Eight wires are punched into flat metal contacts on a circuit board; this part guides the wires and holds the contacts. Datum: board face, block centre; z up, in mm.
- Contacts: 0.8 thick, pitch 3.81, inserted from below. Feet 2.8 wide, with barbs 3.48 wide at z 1.2 and 3.42 at z 3.6. Above, 3.1 wide at z 6, tapering to 1.9 at z 13.8. Their wire slit runs from z 10.2 to 12.6; the thickest wire spreads it by 0.46.
- Wires: 22 to 26 AWG, laid across the row, seated in the slit and gripped by their insulation. Standard 110 tool, 100 N.
- The two wires of a pair lie side by side; pairs must be easy to tell apart.
- Next block 31 away; a cover 3.4 from the row's centre line; a bracket at z 19.9.
- UL 94 V-0. 600,000 a year.

Every opening faces up or down, so the block is moulded in PC V0 with a straight pull. At 30.8 × 6.4 mm it leaves 0.2 mm to the next block and to the cover.

Pockets from below are 3.3 mm wide at the mouth and narrow with their draft, so both pairs of barbs bite 0.1 mm a side. Higher up, 2.8 mm of room lets the contact's beams spread.

The wire slots end in a floor at 11 mm, which stops the wire inside the slit. They are 1 mm wide, with lips 0.7 mm apart at both faces that pinch the insulation. The slots open to 2.4 mm at the top to catch the wire, and a round well in each makes room for the tool.

Teeth inside a pair are 17 mm high and those between pairs 16 mm, so the pairs can be seen and felt. All stay below the bracket.

The part in FreeCAD (millimetres):

```python
"""Wire block."""

from math import radians, tan
import FreeCAD as App
import Part
from FreeCAD import Vector

DRAFT = 0.6
WAYS = 8
FORK_PITCH = 3.81
BLOCK_L, BASE_W, BASE_H, TEETH_W, TIP_CHAMFER = 30.8, 6.4, 9.5, 5.6, 1
HIGH_TOOTH, LOW_TOOTH, WIRE_SLOT, WIRE_Z, THROAT_Z, LEAD_W, WELL_D = 17, 16, 1, 11, 14.5, 2.4, 2.3
PINCH_SLOT, PINCH_T, POCKET_W, BEAM_ROOM, FORK_PLAY = 0.7, 0.7, 3.3, 2.8, 0.04
FORK_T = 0.8


def mirrored(half):
    return half + [(-x, *rest) for x, *rest in half[::-1]]


def ease(depth):
    """How much wider a drafted pocket is at its mouth than at its floor."""
    return 2 * depth * tan(radians(DRAFT))


def prism(half, reach):
    """Mirrored (x, z) profile, extruded by reach to both sides of the XZ plane."""
    points = [Vector(x, -reach, z) for x, z in mirrored(half)]
    return Part.Face(Part.makePolygon(points + points[:1])).extrude(Vector(0, 2 * reach, 0))


def rectangle(length, width, z):
    points = [Vector(x, y, z) for x, y in mirrored([(length / 2, -width / 2), (length / 2, width / 2)])]
    return Part.makePolygon(points + points[:1])


def at_forks(tool):
    return [tool.translated(Vector((i - (WAYS - 1) / 2) * FORK_PITCH, 0, 0)) for i in range(WAYS)]


depth = HIGH_TOOTH - BASE_H
section = prism(
    [
        (BASE_W / 2, 0),
        ((BASE_W - ease(BASE_H)) / 2, BASE_H),
        ((TEETH_W - ease(BASE_H)) / 2, BASE_H),
        ((TEETH_W - ease(HIGH_TOOTH)) / 2, HIGH_TOOTH),
    ],
    BLOCK_L,
).rotated(Vector(0, 0, 0), Vector(0, 0, 1), 90)
side = prism([(BLOCK_L / 2, 0), ((BLOCK_L - ease(HIGH_TOOTH)) / 2, HIGH_TOOTH)], BASE_W)
block = section.common(side).Solids[0]
tips = [e for e in block.Edges if e.BoundBox.ZMin > HIGH_TOOTH - 0.01 and e.BoundBox.XLength > BASE_W]
block = block.makeChamfer(TIP_CHAMFER, tips)

# wire slots, whose lips pinch the insulation at both faces, with a high tooth inside each pair and a low one between pairs
for slot, reach in ((WIRE_SLOT, TEETH_W / 2 - PINCH_T), (PINCH_SLOT, BASE_W)):
    profile = [((slot - ease(THROAT_Z - WIRE_Z)) / 2, WIRE_Z), (slot / 2, THROAT_Z), (LEAD_W / 2, HIGH_TOOTH)]
    block = block.cut(at_forks(prism(profile, reach)))
gaps = []
for i in range(WAYS // 2 + 1):
    x = (i - WAYS // 2 / 2) * 2 * FORK_PITCH
    corner = Vector(x - FORK_PITCH / 2, -BASE_W, LOW_TOOTH)
    gaps.append(Part.makeBox(FORK_PITCH, 2 * BASE_W, HIGH_TOOTH, corner))
block = block.cut(gaps)

# in each slot a well for the punch tool and room for the fork's beams; a pocket from below for its foot
well = Part.makeCone((WELL_D - ease(depth)) / 2, WELL_D / 2, depth, Vector(0, 0, BASE_H))
block = block.cut(at_forks(well))
for z, width in ((HIGH_TOOTH, BEAM_ROOM + ease(depth)), (0, POCKET_W)):
    draft = ease(abs(BASE_H - z))
    mouth = rectangle(width, FORK_T + FORK_PLAY + draft, z)
    floor = rectangle(width - draft, FORK_T + FORK_PLAY, BASE_H)
    pocket = Part.makeLoft([mouth, floor], True, True)
    block = block.cut(at_forks(pocket))

result = block
Part.show(result)
```
